Work being pressed rests on this part. It lies on a flat iron table and turns by hand about a 10 mm pin, which is the datum; the pin must not show on top. The ram, 25 mm square, comes down 37 mm from the pin with 9.81 kN.

Below the ram the table is open: a hole 40 mm across, running out to the front as a gap 34 wide. Shafts from 15 to 30 mm must slide in from the front and hang through, with the part on them held up close to the shaft. In one position the ram itself must be able to follow a shaft down. The frame leaves 60 mm of room round the pin. Faces get hammered and oily. We build 3,000 presses a year.

Close support for several shaft sizes means several slots, brought under the ram in turn. Four fit round a disc 116 across: 17, 22, 30 and 38 wide. Each ends in a half circle centred 37 from the pin, right under the ram. The 38 one takes a full 30 mm shaft and also passes the ram, whose corners measure 35 across.

Grey iron takes the compression, and sand casting forms the slots directly, with 2 degrees of draft; only the two faces and the rim's upper edge are milled.

The 17 slot is the hard case, since its lips reach 11.5 over the table's hole. With half the load on 25 mm of lip, a thickness of 18 gives about 42 MPa. The pin's hole is reamed 12 deep from below, so the top stays whole. The rim's upper edge is chamfered 1 for the hands, and the rim and slots are painted while the faces stay bright.

The part in OpenSCAD (millimetres):

```openscad
// Anvil.

$fn = 360;
eps = 0.01;

POCKET_DRAFT = 2;
ANVIL_D = 116;
ANVIL_T = 18;
ANVIL_OFFSET = 37;
ANVIL_CORNER_R = 2;
ANVIL_EDGE = 1;
ANVIL_FACE_R = ANVIL_D / 2 - ANVIL_T * tan(POCKET_DRAFT) - ANVIL_EDGE;
ANVIL_SLOTS = [22, 17, 38, 30];  // each ends round under the ram
PIN_HOLE = 10;
PIN_DEPTH = 12;

function turned(p, a) = [p.x * cos(a) - p.y * sin(a), p.x * sin(a) + p.y * cos(a)];

function arc(c, r, a0, a1) =
    let (n = ceil($fn * abs(a1 - a0) / 360))
    [for (i = [0 : n]) let (a = a0 + (a1 - a0) * i / n) c + r * [cos(a), sin(a)]];

// Centre of the rounded corner between a slot's side and the rim
function corner_y(width) = width / 2 + ANVIL_CORNER_R;
function corner_angle(width) = asin(corner_y(width) / (ANVIL_D / 2 - ANVIL_CORNER_R));
function corner_x(width) = (ANVIL_D / 2 - ANVIL_CORNER_R) * cos(corner_angle(width));

// One slot along +x, with its corners and the rim up to the next slot
function slot_outline(width, next_width, step, inset) =
    let (
        x = corner_x(width),
        y = corner_y(width),
        a = corner_angle(width),
        r = ANVIL_CORNER_R - inset,
        rim = arc([0, 0], ANVIL_D / 2 - inset, a, step - corner_angle(next_width))
    )
    concat(
        arc([x, -y], r, -a, 90),
        arc([ANVIL_OFFSET, 0], width / 2 + inset, 270, 90),
        arc([x, y], r, -90, a),
        [for (i = [1 : len(rim) - 2]) rim[i]]
    );

// The plan, counterclockwise, with all its walls moved into the metal by inset
function plan(inset) =
    let (count = len(ANVIL_SLOTS), step = 360 / count)
    [for (k = [0 : count - 1])
        for (p = slot_outline(ANVIL_SLOTS[k], ANVIL_SLOTS[(k + 1) % count], step, inset))
            turned(p, k * step)];

module anvil_casting() {
    bottom = plan(0);
    top = plan(ANVIL_T * tan(POCKET_DRAFT));
    n = len(bottom);
    polyhedron(
        points = concat(
            [for (p = bottom) [p.x, p.y, 0]],
            [for (p = top) [p.x, p.y, ANVIL_T]]
        ),
        faces = concat(
            [[for (i = [0 : n - 1]) i]],
            [[for (i = [0 : n - 1]) 2 * n - 1 - i]],
            [for (i = [0 : n - 1]) let (j = (i + 1) % n) [i, n + i, n + j, j]]
        ),
        convexity = 6
    );
}

difference() {
    intersection() {
        anvil_casting();
        // the rim's upper edge is broken
        translate([0, 0, -eps])
            cylinder(h = ANVIL_T + 2 * eps, r1 = ANVIL_FACE_R + ANVIL_T + eps, r2 = ANVIL_FACE_R - eps);
    }
    translate([0, 0, -eps])
        cylinder(h = PIN_DEPTH + eps, r = PIN_HOLE / 2);
}
```
